Keep rain and dust out of an electronics enclosure on a tracked robot, at the joint between its lid and its rim. Lid and rim are both 356 × 256 mm with 20 mm corners. The enclosure's walls measure 320 × 220 mm outside, centred under the rim.

Eight M4 nuts, 7.9 mm across, stand 2 mm proud of the rim, and the lid screws down onto them. From the centre they are at (0, ±121), (±145, ±121) and (±171, 0) mm. The lid is sheet metal and will be opened for service. Twenty a year are enough.

Because the lid lands on the nuts, the gap is always 2 mm however hard the screws are tightened. Closed-cell EPDM sponge 3 mm thick is then squeezed by a third. That is enough to seal against small waves in the sheet, and the stop keeps it from being crushed flat each time the lid goes back.

The gasket is a closed frame cut in one piece from sheet, so it has no joint to leak. Its outside follows the lid. Its inside is 320 × 220 mm, in line with the enclosure's walls, which leaves a band 18 mm wide.

The nuts pass through 8.4 mm holes. Inside each hole 6.8 mm of sponge remains, so the seal runs unbroken between the screws and the electronics, and water that follows a screw thread stays outside. The holes also locate the gasket while the lid is off.

The model, in build123d:

```python
"""Box gasket."""

from build123d import *

BOX = (320, 220)
BOX_FLANGE = 18
LID_GASKET_T = 3
LID_SCREW_OUT = 11
LID_SCREWS = [(x, s * (BOX[1] / 2 + LID_SCREW_OUT)) for x in (-145, 0, 145) for s in (1, -1)] + [(s * (BOX[0] / 2 + LID_SCREW_OUT), 0) for s in (1, -1)]
LID = [size + 2 * BOX_FLANGE for size in BOX]

with BuildPart() as gasket:
    with BuildSketch():
        RectangleRounded(*LID, 20)
        RectangleRounded(*BOX, 4, mode=Mode.SUBTRACT)
        with Locations(*LID_SCREWS):
            Circle(8.4 / 2, mode=Mode.SUBTRACT)
    extrude(amount=LID_GASKET_T)

result = gasket.part
```
